- Rear cover of a drone's camera ball, which is 120 mm in diameter.
- Datum: the ball's centre; aft is positive.
- The ball's shell ends at 39.5 mm. A round plate of 86 mm diameter sits flush in its mouth, with 0.15 mm of gap all round; that gap must be sealed.
- Ribs on the plate reach 45.5 mm aft, within a radius of 34 mm, and stay 5 mm clear of the screws' axes.
- Four 2.2 × 13 mm tapping screws on a rectangle of 60 × 42 mm pass through cover and plate into the shell. They need at least 6 mm of thread there; the plate is 2.5 mm thick.
- Seal: a foam ring, 89 × 81 × 1 mm, to be squeezed by about 0.3 mm.
- The yoke round the ball leaves a radius of 63.5 mm free.
- Rain and dust, IP54; about 7 N of suction at 150 km/h.
- 60 a year.

The cover completes the sphere, so its outside has the ball's 60 mm radius and clears the yoke by 3.5 mm. The load is slight. A 2 mm wall of sintered PA12 is enough, and it leaves about 1.5 mm over the plate's ribs.

The rim is a flat land between 81 and 89 mm in diameter. The foam ring on it bridges the gap round the 86 mm plate and seals both sides of it.

Foam makes a poor stop for screws. Four bosses therefore stand 0.7 mm proud of the land and meet the plate when the 1 mm ring is squeezed by 0.3 mm. Tightening further doesn't crush the seal.

The screw heads sit in deep counterbores, 2.6 mm above the plate, so nothing stands out of the sphere. With 2.5 mm of plate below, 7.9 mm of each screw is left for the shell.

The screws stand inside the foam ring, so it doesn't seal their holes. When the camera looks down, the counterbores face up and hold rain, which would creep under bare heads and into the ball, and the cover would miss IP54 there. Each head is therefore bedded in neutral-cure silicone sealant when the cover is screwed on, and again each time it has been off.

The part in build123d (millimetres):

```python
"""Ball back. The rear cap: its bosses stop on the plate in the ball's mouth when the foam ring is squeezed."""

from build123d import *

SIDES = (1, -1)
CLEAR = {2: 2.4, 2.5: 2.9, 3: 3.4, 4: 4.5, 5: 5.5, 6: 6.6}  # clearance holes
BALL_RADIUS = 60
BALL_WALL = 2
GIMBAL_WALL = 2.5
CRADLE_Y = 37
BACK_SCREWS, BACK_SEAL, BACK_SQUEEZE = (60, 42), (89, 81, 1), 0.3  # the ball's rear cap and its foam gasket


def corners(size, z=0):
    return [Pos(a * size[0] / 2, b * size[1] / 2, z) for a in SIDES for b in SIDES]


AFT = Rot(-90, 0, 0)
ON = (Align.CENTER, Align.CENTER, Align.MIN)
BELOW = (Align.CENTER, Align.CENTER, Align.MAX)
BACK_Y = CRADLE_Y + GIMBAL_WALL  # where the ball ends and its rear cap begins
BACK_SEATS = [Pos(0, BACK_Y + 2.6, 0) * AFT * place for place in corners(BACK_SCREWS)]

land = BACK_Y + BACK_SEAL[2] - BACK_SQUEEZE
with BuildPart() as room:
    Sphere(BALL_RADIUS - BALL_WALL)
    with Locations(AFT):
        Cylinder(BACK_SEAL[1] / 2, BALL_RADIUS, align=ON, mode=Mode.INTERSECT)
    with Locations(*BACK_SEATS):
        Cylinder(3.8, 40, mode=Mode.SUBTRACT)
with BuildPart() as cap:
    Sphere(BALL_RADIUS)
    split(bisect_by=Plane.XZ.offset(-land), keep=Keep.BOTTOM)
    add(room.part, mode=Mode.SUBTRACT)
    with Locations(*BACK_SEATS):
        Cylinder(3.6, BACK_SEATS[0].position.Y - BACK_Y, align=BELOW)
        Cylinder(CLEAR[2] / 2, 10, mode=Mode.SUBTRACT)
        Cylinder(2.3, 20, align=ON, mode=Mode.SUBTRACT)  # the screw's head is bedded in silicone here

result = cap.part
```
